- Plate for the name on the front of a child's prosthetic knee; the lettering is added later.
- Sits in an oval recess in a plastic guard, 23.9 mm wide and 15.5 mm high, 0.95 mm deep at its middle.
- The recess floor is curved across its width to a radius of about 35 mm, and straight from top to bottom.
- The guard's face round it is curved to 36 mm across, and from top to bottom nowhere more tightly than 90 mm.
- It must not stand proud anywhere, or trousers will catch on it.
- Knocks, rain and sweat; no load.
- 1,000 a year.

A flat badge would spring out of a recess this curved, so I laser cut it from polycarbonate sheet and curve it hot to the floor's radius. PC stands knocks, and the outline needs no tool.

The sheet is 0.5 mm thick. With 0.05 mm for adhesive, its face lies 0.4 mm below the guard's at the middle. The guard falls away by at most 7.5² / (2 × 90) = 0.31 mm towards the top and bottom edges, so the badge is still just below the surface there.

The oval is 23.4 by 15 mm, which leaves 0.25 mm all round for the cutting tolerance.

The part in build123d (millimetres):

```python
"""Badge."""

from functools import cache
from build123d import *

FRONT_CROSS_R = 36
BADGE_W = 23.4
BADGE_H = 15
BADGE_T = 0.5
BADGE_SUNK = 0.4


def badge_barrel(depth):
    """All that lies more than depth behind the badge's face."""
    r = FRONT_CROSS_R - BADGE_SUNK
    return Solid.make_cylinder(r - depth, 30, Plane((0, -15, -r), x_dir=(0, 0, -1), z_dir=(0, 1, 0)))


@cache
def make_badge():
    with BuildPart() as badge:
        with BuildSketch():
            Ellipse(BADGE_W / 2, BADGE_H / 2)
        extrude(amount=5, both=True)
        add(badge_barrel(0), mode=Mode.INTERSECT)
        add(badge_barrel(BADGE_T), mode=Mode.SUBTRACT)
    return badge.part


result = make_badge()
```
